A servo with its shaft pointing down swings two rods on a small walking robot, one on each side. Design the bar between them; we build 30 robots a year.

The bar lies under a cross-shaped plastic horn, whose arms reach 19 mm and have screw holes at 16 mm for 2.2 mm tapping screws. The horn's centre bolt, with a 5.6 mm head, must be fitted after the bar is on the horn.

Each rod carries a vertical 4 mm bush, 3.4 mm long between its flange and a bolt head. With the bar at rest the bushes are 40 mm from the shaft. The rods follow their own arc, so the bushes come in to 38.9 mm at full stroke, to 36.7 mm if the horn sits half a tooth off, and to 35.2 mm when the legs reach their end stop. They must never wedge. Stall torque is 540 N mm, and one rod may take it all.

The bushes move in and out along the bar, so its ends need slots, not holes. Each is 4.3 mm wide, 0.3 mm free on the bush, and lets the bush run from 34 to 40.3 mm from the shaft. The end stop at 35.2 mm is reached first, so nothing wedges.

The bar is 3 mm pine strip, which leaves 0.4 mm of end play on the 3.4 mm bush. It is 10 mm wide and 93 mm long, with 4 mm of wood beyond each slot.

At stall one rod pushes with 540/40 = 13.5 N. At the screw hole the bar bends with 13.5 x 24 = 324 N mm on about 49 mm³, or 6.6 N/mm², far below what pine bears along the grain.

Two 2.4 mm holes at 16 mm pass the horn's screws, and a 6 mm hole in the middle lets the centre bolt's head through. The strip is sawn to length, then drilled and slotted in one set-up.

CAD program (CadQuery, mm):

```python
"""Crossbar."""

import cadquery as cq

STRIP_T = 3
BAR_W = 10
TAPPER_HOLE = 2.4
HIP_X = 25
DRIVE_R = 15  # from a leg's pivot out to the rod
LINK_X = HIP_X + DRIVE_R
HORN_HOLES = (10, 13, 16)
HORN_ACCESS = 6  # hole over the horn's centre screw
CROSSBAR_L = 93
SLOT_W, SLOT_IN, SLOT_OUT = 4.3, 6, 0.3
HORN_SCREW_HOLES = [(0, HORN_ACCESS), *[(s * HORN_HOLES[-1], TAPPER_HOLE) for s in (-1, 1)]]


def strip(start, end, width, holes=(), thickness=STRIP_T):
    """A length of planed strip along x, on z = 0, with holes (x, diameter) on its centre line."""
    piece = cq.Workplane("XY").moveTo((start + end) / 2, 0).rect(end - start, width)
    for x, d in holes:
        piece = piece.moveTo(x, 0).circle(d / 2)
    return piece.extrude(thickness)


slot_x = LINK_X + (SLOT_OUT - SLOT_IN) / 2
slots = (
    cq.Workplane("XY")
    .pushPoints([(-slot_x, 0), (slot_x, 0)])
    .slot2D(SLOT_IN + SLOT_OUT + SLOT_W, SLOT_W)
    .extrude(STRIP_T)
)

result = strip(-CROSSBAR_L / 2, CROSSBAR_L / 2, BAR_W, HORN_SCREW_HOLES).cut(slots)
```
